- One side of a camera cage at an aircraft's nose, and its front foot. The same part serves left and right; 4,000 a year.
- Datum: the ground below the rotors' centre. Positions are (ahead, up), mm.
- Lower plate: heights 7 to 9, with a slot from 86.9 to 78.1 ahead and solid plate behind it.
- Upper plate: heights 42 to 43.5, with a slot from 69.6 to 57.1 ahead, and posts close behind.
- Both slots are for a side 2 thick, and are open toward the inside of the cage: each side goes in there and then moves outward into its slot, where the cross-bars keep it. The upper plate is lowered on last.
- M3 cross-bars at (82.5, 3.5) and (61.5, 48) tie the two sides together, 20 apart.
- Camera: M2 pivot screw at (68.5, 30.5), which also clamps it. A second M2 pin, 4.3 from the pivot, lies 60° below straight ahead at mid-tilt. Tilt is 40° in all and must stop at both ends.
- Landings push the foot upward.

A landing should pass through this part into the two plates without loading the camera. I rout it from 2 mm 7075-T6 sheet, anodised. A flat part without handed features serves both sides.

The foot is rounded about the lower cross-bar's hole and touches the ground at height 0. Behind it a notch takes the lower plate: a heel pushes up under the plate and a sole stands on top. The notch is 2.2 mm high for the 2 mm plate, so the heel bears only once it has risen 0.2 mm; until then the shoulder alone takes the upward push. A shoulder at height 42 meets the upper plate next to its posts, where that plate is stiffest. The round-headed tenon above it passes through the slot and carries the upper cross-bar.

Tenons are 0.2 mm shorter than their slots, and inner corners are relieved so that the edges seat.

The camera pivots in a 2.2 mm hole. The pin runs in a 2.2 mm wide arc of 37.4°. With the pin's play in the slot, that gives 40° of tilt and a stop at each end. The program also cuts an 18° arc above the pivot. Nothing runs in it, and it can be left out.

CAD program (CadQuery, mm):

```python
"""Cheek."""

import math

import cadquery as cq

NOSE_T, ARM_T, DECK_T, TOP_T, CHEEK_T = 2, 5, 2, 1.5, 2
POST_L = 26
ARM_Z = 9
NOSE_Z = ARM_Z - NOSE_T
DECK_Z = ARM_Z + ARM_T
DECK_TOP = DECK_Z + DECK_T
TOP_Z = DECK_TOP + POST_L
M3_CLEAR = 3.2
M2_CLEAR = 2.2
RELIEF_R = 0.85  # the cutter runs out past each corner that a tenon fills
BARS, BAR_EYE_R = [(-82.5, 3.5), (-61.5, 48)], 4.3
FOOT_TENON, HEAD_TENON = (BARS[0][0] - BAR_EYE_R, BARS[0][0] + BAR_EYE_R), (-69.5, BARS[1][0] + BAR_EYE_R)  # front and rear
KEY_PLAY, KEY_LEAD_IN = 0.2, 0.4  # along each slot, across the cage, and in the notch over the nose plate
SOLE_Y, HEEL_Z = -74.5, NOSE_Z - KEY_PLAY  # the cheek stands on the nose plate by its sole
HEEL_Y, SHOULDER_Y = -72, -53  # a landing goes into the nose plate by a heel, and into the top plate by a shoulder next to its posts
CAMERA_Y = -68.5
CAMERA_Z = 30.5
CAMERA_MOST = 40
TILT_R = 4.3
TILT_PIN_AT = 240
TILT_SLOTS = [(TILT_PIN_AT, CAMERA_MOST - 2.6), (95, 18)]  # middle and span, degrees; the pin runs in the first, and nothing in the second


def rounded(corners, thick):
    """A plate through corners (x, y) or (x, y, radius)."""
    plate = cq.Workplane("XY").polyline([c[:2] for c in corners]).close().extrude(thick)
    for x, y, r in (c for c in corners if len(c) == 3):
        corner = cq.selectors.NearestToPointSelector((x, y, thick / 2))
        plate = plate.edges("|Z").edges(corner).fillet(r)
    return plate


CHEEK_RELIEFS = [(FOOT_TENON[1] + RELIEF_R, HEEL_Z), (FOOT_TENON[1] + RELIEF_R, ARM_Z), (HEAD_TENON[1] + RELIEF_R, TOP_Z)]


def cheek_blank():
    """Drawn flat: x is the distance ahead with its sign reversed, so that the nose points to -x, and y is the height. A notch takes the lower (nose) plate, and a round-headed tenon passes through the upper (top) plate."""
    eye, crown, brow, c = BAR_EYE_R - 0.1, BARS[1][1] + BAR_EYE_R, TOP_Z - RELIEF_R, KEY_LEAD_IN
    blank = rounded([
        (FOOT_TENON[0], 0, BARS[0][1]), (FOOT_TENON[1], 0, BARS[0][1]), (HEEL_Y, NOSE_Z - 2.5, 1.5), (HEEL_Y, HEEL_Z - c), (HEEL_Y - c, HEEL_Z), (FOOT_TENON[1], HEEL_Z),
        (FOOT_TENON[1], ARM_Z), (SOLE_Y - c, ARM_Z), (SOLE_Y, ARM_Z + c), (SOLE_Y, 18, 5), (-63.5, 23.5, 6), (-62, 35, 4), (SHOULDER_Y, TOP_Z - 1.5, 1), (SHOULDER_Y, TOP_Z),
        (HEAD_TENON[1], TOP_Z), (HEAD_TENON[1], crown, eye), (-65.5, crown, 4), (HEAD_TENON[0], TOP_Z + TOP_T + 1, 2), (HEAD_TENON[0], brow, RELIEF_R),
        (-72, brow), (-75, 31, 20), (FOOT_TENON[0], ARM_Z + 1.5, 4)], CHEEK_T)
    reliefs = cq.Workplane("XY").pushPoints(CHEEK_RELIEFS).circle(RELIEF_R).extrude(CHEEK_T)
    return blank.cut(reliefs)


def around_camera(r, angle, along=0):
    """The point at a radius and an angle (degrees) about the camera's axis, moved along the tangent."""
    a = math.radians(angle)
    return (CAMERA_Y + r * math.cos(a) - along * math.sin(a), CAMERA_Z + r * math.sin(a) + along * math.cos(a))


def tilt_slots(wide=M2_CLEAR):
    inner, outer = TILT_R - wide / 2, TILT_R + wide / 2
    slots = cq.Workplane("XY")
    for middle, span in TILT_SLOTS:
        start, end = middle - span / 2, middle + span / 2
        slots = (
            slots.moveTo(*around_camera(inner, start))
            .threePointArc(around_camera(TILT_R, start, -wide / 2), around_camera(outer, start))
            .threePointArc(around_camera(outer, middle), around_camera(outer, end))
            .threePointArc(around_camera(TILT_R, end, wide / 2), around_camera(inner, end))
            .threePointArc(around_camera(inner, middle), around_camera(inner, start))
            .close()
        )
    return slots.extrude(CHEEK_T)


bar_holes = cq.Workplane("XY").pushPoints(BARS).circle(M3_CLEAR / 2).extrude(CHEEK_T)
camera_hole = cq.Workplane("XY").center(CAMERA_Y, CAMERA_Z).circle(M2_CLEAR / 2).extrude(CHEEK_T)

cheek = cheek_blank().cut(tilt_slots()).cut(bar_holes).cut(camera_hole)

result = cheek
```
